Eight road wheels and two idlers on a tracked slope mower turn on this one part, which makes 3,000 a year. Each holds two sealed 6003 bearings (17 × 35 × 10 mm), whose outer faces lie 76 mm apart, with a spacer tube of 22 mm outside diameter between their inner rings; a road wheel's two 2 mm webs are welded on at mid-length, while an idler's two 4 mm discs are welded on 1 mm from the ends, and all have 40.2 mm bores. When the machine crests a ridge, one wheel on each side carries it all, 1,320 N apiece, in mud and water.

The wheel discs come as plain sheet, so the hub must give them a seat and give the bearings an exact one. A straight 40 mm outside takes the webs anywhere along its length, and so serves both kinds of wheel.

It is turned from thick-walled S235 tube, which welds without preheating. Each end has a seat 10 mm deep, so the bearing sits flush. The seat is 0.02 mm under the ring's 35 mm, for a press fit. The 32 mm bore between them forms a 1.5 mm shoulder behind each ring and clears the spacer tube. Over the bearings 2.5 mm of wall remains.

Welding pulls a wall this thin out of round, so the seats are finished afterwards. Masking keeps the zinc off them. With 76 mm of length the bearings' middles stand 66 mm apart, which steadies the wheel on side slopes.

The part in CadQuery (millimetres):

```python
"""Wheel hub."""

import cadquery as cq

HUB_D = 40
HUB_L = 76
WHEEL_BEARING = "6003"
BEARINGS = {"6002": (15, 32, 9, 20.4), "6003": (17, 35, 10, 22.8), "6205": (25, 52, 15, 33.6)}  # bore, outside, width, inner ring
SEAT_FIT = 0.02  # N7: how much smaller a metal seat is than the bearing's outer ring; nylon takes twice that


def mirrored(half):
    """A turned outline from its half above z = 0."""
    return [*half, *((r, -z) for r, z in reversed(half))]


def make_wheel_hub():
    """Seats for two 6003 bearings, finished after welding."""
    _, outside, width, _ = BEARINGS[WHEEL_BEARING]
    seat, bore, end = (outside - SEAT_FIT) / 2, outside / 2 - 1.5, HUB_L / 2
    outline = mirrored([
        (bore, end - width),
        (seat, end - width),
        (seat, end - 0.5),
        (seat + 0.5, end),
        (HUB_D / 2 - 0.5, end),
        (HUB_D / 2, end - 0.5),
    ])
    return cq.Workplane("XZ").polyline(outline).close().revolve(360, (0, 0, 0), (0, 1, 0))


result = make_wheel_hub()
```
